This piece joins one arm of a spraying drone to its body. Datum: the arm's axis, with x = 0 at the edge of the body's plates and positive outward.

The plates' inner faces lie 21 mm above and below the axis. Each has M3 clearance holes at x = -7 and -41, y = ±14. The lower one also has 5.1 mm locating holes at x = -7 and -24, y = 0, and on four of the six arms an M4 gear screw comes up through it at x = -37, y = 0. The bay's walls seal against upright faces at y = ±18, from x = -3 to -11.

The arm is a 30 mm tube with a 1 mm wall; its wires run on into the body. There is room from x = -55 to +80.

The worst load is 100 N downward at x = 511; allow 82 N upward there for thrust. Spray and rinse water reach the outside. We build 1,200 a year, and weight matters.

The load makes 51 N m at the plates' edge, so the tube wants a long grip. Its socket is 30.1 mm in bore and 48 mm deep, half in the block and half in a collar outside. Over that length the tube presses with about 1.6 kN at each end.

I mill the block from 6061-T6, which takes the threads directly. The collar is 34 mm across, with flats 33.4 mm apart for a cross bolt at x = 12; adhesive does the rest. Behind the socket the bore narrows to 27 mm, which stops the tube and lets the wires pass.

Top and bottom each have four M3 threads, 6.5 mm deep. Two 5 mm pegs are milled on below, and the 7.5 mm floor under the bore holds the M4 thread.

Between the screw rows the block is waisted to 14 mm to save weight. The notches start at x = -12, just behind the walls' sealing faces, and their 8.5 mm corners suit a stout cutter.

CAD program (build123d, mm):

```python
"""Root block."""

from build123d import *

DOWN = (Align.CENTER, Align.CENTER, Align.MAX)
CUT = Mode.SUBTRACT
PITCH = {3: 0.5, 4: 0.7, 5: 0.8, 6: 1}  # ISO metric coarse
CLEAR = {3: 3.2, 4: 4.3, 5: 5.3}  # ISO 273 fine clearance holes
LEAD_IN = 0.5
BAY = 42
PEG_H = 1.3
BLOCK_L, BLOCK_W, COLLAR_L, BLOCK_SOCKET, BLOCK_WAY = 47, 36, 24, 48, 27
BLOCK_SCREWS = [(x, y) for x in (-41, -7) for y in (-14, 14)]
BLOCK_THREAD, BLOCK_BOLT_X, BLOCK_CLAMP_X = 6.5, 12, -37
WAIST_X, WAIST_W, WAIST_NOTCH = -24, 18, 24
BLOCK_PEGS, BLOCK_PEG_D = ((WAIST_X, 0), (-7, 0)), 5  # they locate the arm on the bottom plate
SOCKET_D = 30.1
SLEEVE_D = 34
SLEEVE_FLATS = 33.4


def tapped_hole(d, depth):
    """A blind tapped hole, down from each location, drilled three pitches deeper."""
    Cylinder(d / 2, depth, align=DOWN, mode=CUT)
    Cylinder((d - PITCH[d]) / 2, depth + 3 * PITCH[d], align=DOWN, mode=CUT)


def circles(shape, radius):
    return shape.edges().filter_by(GeomType.CIRCLE).filter_by(lambda e: abs(e.radius - radius) < 1e-3)


def sleeve_section():
    """The outside of a tube socket, with two flats for its cross bolt."""
    with BuildSketch() as section:
        Circle(SLEEVE_D / 2)
        Rectangle(SLEEVE_FLATS, 2 * SLEEVE_D, mode=Mode.INTERSECT)
    return section.sketch


with BuildPart() as block:
    with BuildSketch():
        Rectangle(BLOCK_L, BLOCK_W, align=(Align.MAX, Align.CENTER))
        with Locations((WAIST_X, WAIST_W), (WAIST_X, -WAIST_W)):
            RectangleRounded(WAIST_NOTCH, WAIST_W + 4, 8.5, mode=CUT)
    extrude(amount=BAY / 2, both=True)
    extrude(Plane.YZ * sleeve_section(), COLLAR_L)
    with Locations(Plane.YZ.offset(COLLAR_L)):
        Cylinder(SOCKET_D / 2, BLOCK_SOCKET, align=DOWN, mode=CUT)
        Hole(BLOCK_WAY / 2)
    chamfer(circles(block, SOCKET_D / 2).sort_by(Axis.X)[-1], LEAD_IN)
    with Locations(Pos(0, 0, BAY / 2), Pos(0, 0, -BAY / 2) * Rot(180, 0, 0)):
        with Locations(*BLOCK_SCREWS):
            tapped_hole(3, BLOCK_THREAD)
    with Locations(*[(x, y, -BAY / 2) for x, y in BLOCK_PEGS]):
        Cylinder(BLOCK_PEG_D / 2, PEG_H, align=DOWN)
    chamfer(circles(block, BLOCK_PEG_D / 2).group_by(Axis.Z)[0], 0.3)
    with Locations((BLOCK_CLAMP_X, 0, 0)):  # M4 for the gear screw
        Cylinder(2, BAY, align=DOWN, mode=CUT)
    with Locations(Pos(BLOCK_BOLT_X, 0, 0) * Rot(90, 0, 0)):
        Hole(CLEAR[3] / 2)

result = block.part
```
